Each end of a robot's upper arm tube needs a fitting that joins it to a cast joint housing, and the joint must come off for repair. The tube is 6061 aluminium, 86 mm outside with a 3 mm wall. The housing's round face is 116 mm across. From that face a socket 96 mm wide goes 12 mm deep, with a 20 degree lead-in 1.5 mm long at its mouth; round it are eight M4 threads on a 106 mm circle and, on the same circle midway between two of them, a hole with a 4 mm dowel. Wires run through the middle. The joint bends the arm with up to 150 N m, and rain must stay out. With two to a robot, 40 are needed a year.

The fitting is round apart from its holes, so it is turned from thick 6061 tube. On the housing's side a 96 mm spigot centres it. The spigot stops 0.5 mm short of the socket's floor, so that the 5 mm flange seats first. An O-ring lies in a rebate at its end, behind a 20 degree lead-in.

Eight countersunk M4 screws hold the flange, and a reamed hole takes the dowel that sets the angle.

On the other side a sleeve 79.8 mm across reaches 30 mm into the tube, with 0.1 mm all round for adhesive. At 150 N m the bond sees 150,000 / (π x 39.9² x 30) = 1.0 MPa, far below what an epoxy holds. A 4 mm cross pin sets the tube's angle while it cures. The 71.8 mm bore leaves the wires ample room.

CAD program (FreeCAD, mm):

```python
"""Upper arm flange."""

import math
import FreeCAD as App
import Part
from FreeCAD import Vector

CLEAR = {2.5: 2.9, 3: 3.4, 3.5: 4, 4: 4.5, 5: 5.5, 6: 6.6, 8: 9, 10: 11, 14: 15}
SINK = {2.5: 5.6, 3: 6.72, 4: 8.96, 5: 11.2}  # heads to ISO 10642
PILOT_PLAY = 0.08  # off a spigot's diameter
CLOSE_PLAY = 0.03
RELIEF = 0.5  # a spigot with a shoulder ends short of its socket's floor
DOWN = Vector(0, 0, -1)


def clearance(places, m, depth):
    """Countersunk holes, down from their places on the face."""
    d, sink = CLEAR[m], SINK[m]
    sink_h = (sink - d) / 2 + 0.7
    holes = []
    for place in places:
        holes.append(Part.makeCylinder(d / 2, depth, place, DOWN))
        holes.append(Part.makeCone(sink / 2 + 0.5, d / 2 - 0.2, sink_h, place + Vector(0, 0, 0.5), DOWN))
    return holes


def bolt_circle(d, count, z, start=0.0):
    angles = [math.radians(start + 360 * k / count) for k in range(count)]
    return [Vector(d / 2 * math.cos(a), d / 2 * math.sin(a), z) for a in angles]


def cross_pin(d, z, pin, wall):
    """A reamed hole through a cylinder's wall."""
    return Part.makeCylinder(pin / 2, wall + 0.5, Vector(d / 2, 0, z), Vector(-1, 0, 0))


def turn(section):
    """Revolves a half section (radius, z) into a solid."""
    points = [Vector(r, 0, z) for r, z in section]
    face = Part.Face(Part.makePolygon(points + points[:1]))
    return face.revolve(Vector(0, 0, 0), Vector(0, 0, 1), 360)


SPIGOT_REBATE = (1.15, 2)
SPIGOT_LEAD = 0.6
SEAL_LEAD_ANGLE = 20  # to ISO 3601-2; the edges of lead-ins are polished round, and the ring goes in with a lubricant that dries off
SEAL_LEAD_SLOPE = math.tan(math.radians(SEAL_LEAD_ANGLE))

# Large joint
OUTLET_D = 116
SPIGOT_D, SPIGOT_L = 96, 12
M, COUNT = 4, 8  # screws of rings, flanges and circular splines

FLANGE_CIRCLE = 106  # screws of the upper arm's flanges
FLANGE_PIN = (4, 10)  # clocks such a flange on its housing


def flange_screws(z):
    return bolt_circle(FLANGE_CIRCLE, COUNT, z, 180 / COUNT)


def spigot_section(face, play, relief=RELIEF):
    """A spigot's outside, from its end up to the face, with the lead-in and the rebate for its O-ring."""
    r, floor, (deep, long), c = (SPIGOT_D - play) / 2, face - SPIGOT_L, SPIGOT_REBATE, 0.3
    seat, low = SPIGOT_D / 2 - deep, floor + relief
    return [(seat - SPIGOT_LEAD * SEAL_LEAD_SLOPE, low), (seat, low + SPIGOT_LEAD), (seat, floor + long), (r - c, floor + long), (r, floor + long + c), (r, face)]


UPPER_TUBE = (86, 3)  # diameter, wall
FLANGE_T = 5
TUBE_GRIP = 30
TUBE_PIN = (4, 6)  # clocks each bonded end in its tube, on the arm's far side


def upper_flange_section():
    pilot, out = spigot_section(0, PILOT_PLAY), OUTLET_D / 2
    grip, top = UPPER_TUBE[0] / 2 - UPPER_TUBE[1] - 0.1, FLANGE_T + TUBE_GRIP
    return [(grip - 4, pilot[0][1]), *pilot, (out, 0), (out, FLANGE_T - 1), (out - 1, FLANGE_T), (grip, FLANGE_T), (grip, top - 1), (grip - 1, top), (grip - 4, top)]


def tube_pin(size, z):
    """Through the end that is bonded in a link's tube."""
    return cross_pin(size[0] - 2 * size[1], z, TUBE_PIN[0], size[1] + 1)


def upper_flange_holes():
    dowel = Part.makeCylinder((FLANGE_PIN[0] + CLOSE_PLAY) / 2, FLANGE_T, Vector(FLANGE_CIRCLE / 2, 0, FLANGE_T), DOWN)
    return clearance(flange_screws(FLANGE_T), M, FLANGE_T) + [dowel, tube_pin(UPPER_TUBE, FLANGE_T + TUBE_GRIP / 2)]


def make_upper_arm_flange():
    flange = turn(upper_flange_section())
    return flange.cut(upper_flange_holes())


result = make_upper_arm_flange()
Part.show(result)
```
